This pin is the pivot of a locking knee hinge, and it also carries the magnet that shows the knee's angle.

- Datum: the middle of the hinge's tongue; lengths along the axis, outward positive.
- The tongue is hardened steel, 5 mm thick, with an 8 H7 bore. The pin must turn with it.
- Two bushes of 8 mm bore lie at -9.1 to -3.6 and at 3.6 to 9.1. A 1 mm washer fills the inner side, between tongue and bush.
- A sensor housing centres itself on the pin with an 8 H7 bore from 14.5 to 20.5.
- The sensor's board lies at 24. The magnet is a disc, 4 × 1 mm, magnetised across, and its face belongs at 21.5.
- Load: 4.2 kN across the tongue when the knee is locked.
- Sweat, indoor use; 20 a year.

Steel round the magnet must not short its field, and sweat must not rust it. Austenitic 303 answers both and turns well.

Between the bushes the locked load bends the pin with 2,100 × 5.1 = 10.7 N m, or about 215 MPa in an 8 mm section. Soft 303 is only sure of a yield of about 190 MPa, so a pin turned from it could stay bent after one full load, and the 8 mm bores leave no room for a thicker one. The pin is therefore turned from cold-drawn 303, ordered with a yield of at least 350 MPa, which leaves a factor of 1.6. Drawing makes 303 faintly magnetic, but far too little to short the magnet's field.

The seat is 8.04 mm, a press fit in the tongue's bore, with a short lead-in at its inner end. A 12 mm collar, 1 mm thick, stops the tongue at 2.5 mm and faces the outer bush's flange at 3.6, which leaves 0.1 mm there. The washer leaves the same on the other side.

Both journals are 7.96 mm. The inner one ends at -9.5, just past its bush. The outer one runs on to 21.5, through the housing's bore, so pin and sensor share one centre line. A pocket 4.1 mm wide and 1 mm deep takes the magnet flush, with room for glue.

The model, in build123d:

```python
"""Sensor pin, turned from cold-drawn 303 with a yield of at least 350 MPa."""

from build123d import *

BAR_T = 5
TONGUE_X = 64.5  # middle of the tongue, from the middle of the knee
PIN_D = 8
COLLAR_D = 12
COLLAR_T = 1
RUN_FIT, PRESS_FIT, LEAD_IN = 0.04, 0.04, 0.3  # the fits come off and go on a shaft
KNEE_PIN_L = 19
KNEE_MAGNET_X = 86
MAGNET_D, MAGNET_T, GLUE_GAP = 4, 1, 0.1  # the angle sensors' magnets sit in austenitic pins
HIGH = (Align.CENTER, Align.CENTER, Align.MAX)


def turned(profile):
    """A round piece from its half section: radius and z."""
    with BuildPart() as piece:
        with BuildSketch(Plane.XZ):
            with BuildLine():
                Polyline(profile, close=True)
            make_face()
        revolve(axis=Axis.Z)
    return piece.part


def pin_profile(low, high, grip, fit):
    """Two journals and, about z = 0, the seat for the tongue, with the collar that stops it."""
    journal, collar = (PIN_D - RUN_FIT) / 2, grip / 2 + COLLAR_T
    seat = [(journal, -grip / 2), (fit / 2, LEAD_IN - grip / 2), (fit / 2, grip / 2)] if fit > PIN_D else [(journal, grip / 2)]
    return [(0, low), (journal - 0.4, low), (journal, low + 0.4), *seat, (COLLAR_D / 2, grip / 2), (COLLAR_D / 2, collar), (journal, collar), (journal, high - 0.4), (journal - 0.4, high), (0, high)]


def knee_pin_profile(end=KNEE_PIN_L / 2):
    return pin_profile(-KNEE_PIN_L / 2, end, BAR_T, PIN_D + PRESS_FIT)


with BuildPart() as pin:
    add(turned(knee_pin_profile(KNEE_MAGNET_X - TONGUE_X)))
    with Locations((0, 0, KNEE_MAGNET_X - TONGUE_X)):
        Cylinder((MAGNET_D + GLUE_GAP) / 2, MAGNET_T, align=HIGH, mode=Mode.SUBTRACT)

result = pin.part
```
